Job: the last gear of a toy's drive, which turns the middle leg axle. It sits outside the case in plain view and should look like part of the machine. 200,000 a year.

Positions are distances out from the toy's centre plane.
- It is pressed on a 2.0 mm knurled steel axle.
- Its inner face runs against a moulded thrust ring, 5.4 mm across, that ends at 13.05; allow 0.15 of float. Only the half of the ring away from the driving pinion is there, which leaves room for the larger wheel named below.
- The leg's hub starts at 14.8.
- The driving pinion has 10 teeth, module 0.4, 20°, shift +0.35, and reaches from 12.55 to 15.05. Its axis is 9.2 mm away, and the reduction is 3.6 to 1.
- A larger wheel on the pinion's axis turns just inside, up to 12.55.
- The floor is 12 mm below the axle.

Torque is 2.2 mN m running and 13 stalled, at up to 440 rpm, lightly greased and open to dust.

A reduction of 3.6 from 10 teeth asks for 36. At module 0.4 they come to 14.9 mm across the tips, which leaves 4.5 mm above the floor. The shift is −0.35, opposite to the pinion's, so the centres stay at 9.2 mm.

The gear fills the space between thrust ring and leg hub: it runs from 13.2 to 14.8, 1.6 mm wide, and the pinion overlaps it on both sides. At stall the tooth force is only 13 / 7.2 = 1.8 N, so strength isn't the question. Acetal, injection moulded in black, is chosen because it runs on with little grease and some dust.

It is a plain disc with a 1.94 bore to press on the knurl. The gate's well, 0.4 deep, lies 4 mm from the centre, outside the thrust ring, so the face that rubs stays clean.

The part in CadQuery (millimetres):

```python
"""Output gear. Z = 0 is its inner face, 13.2 from the toy's centre plane, and Z points outward."""

from math import acos, cos, pi, radians, sin, tan
import cadquery as cq

GATE_WELL_D, GATE_WELL = 1.5, 0.4  # a pin gate's pip stays below a running face
AXLE_PRESS = 1.94
MODULE, PRESSURE, BACKLASH, SHIFT = 0.4, 20.0, 0.08, 0.35
OUTPUT_TEETH = 36
OUTPUT_FACE = 1.6
WHEEL_GATE_R = 4.0


def slope(angle):
    return tan(radians(angle))


def bore(d, mouth, end, lead_in):
    """A straight hole along Z with a lead-in at its mouth."""
    return (
        cq.Workplane("XZ")
        .polyline([(0, mouth), (d / 2 + lead_in * 0.6, mouth), (d / 2, mouth + lead_in), (d / 2, end), (0, end)])
        .close()
        .revolve(360, (0, 0), (0, 1))
    )


def gate_well(r, face, d=GATE_WELL_D):
    """The well for a pin gate, at radius r in a face that looks down."""
    return (
        cq.Workplane("XZ", origin=(r, 0, face))
        .polyline([(0, 0), (d / 2 + GATE_WELL * slope(10), 0), (d / 2, GATE_WELL), (0, GATE_WELL)])
        .close()
        .revolve(360, (0, 0), (0, 1))
    )


def involute(angle):
    return tan(angle) - angle


def half_tooth(teeth, shift, r, module=MODULE):
    """Half the angle that a tooth spans at radius r."""
    pitch_r, pressure = module * teeth / 2, radians(PRESSURE)
    thickness = module * (pi / 2 + 2 * shift * tan(pressure)) - BACKLASH / 2
    return thickness / (2 * pitch_r) + involute(pressure) - involute(acos(min(pitch_r * cos(pressure) / r, 1)))


def spur(teeth, shift, module=MODULE):
    """The outline of a spur gear with one tooth along X and round roots."""
    pitch_r = module * teeth / 2
    root, tip = pitch_r + module * (shift - 1.25), pitch_r + module * (shift + 1)
    toe = root + 0.25 * module
    foot = pitch_r * cos(radians(PRESSURE))
    middle = (foot + tip) / 2

    def flank(r, hand, tooth):
        angle = 2 * pi * tooth / teeth + hand * half_tooth(teeth, shift, r, module)
        return r * cos(angle), r * sin(angle)

    outline = cq.Workplane("XY").moveTo(*flank(toe, -1, 0))
    for k in range(teeth):
        outline = (
            outline.lineTo(*flank(foot, -1, k))
            .threePointArc(flank(middle, -1, k), flank(tip, -1, k))
            .lineTo(*flank(tip, 1, k))
            .threePointArc(flank(middle, 1, k), flank(foot, 1, k))
            .lineTo(*flank(toe, 1, k))
            .threePointArc(flank(root, 0, k + 0.5), flank(toe, -1, (k + 1) % teeth))
        )
    return outline.close()


result = (
    spur(OUTPUT_TEETH, -SHIFT)
    .extrude(OUTPUT_FACE)
    .cut(gate_well(WHEEL_GATE_R, 0))
    .cut(bore(AXLE_PRESS, 0, OUTPUT_FACE, 0.2))
)
```
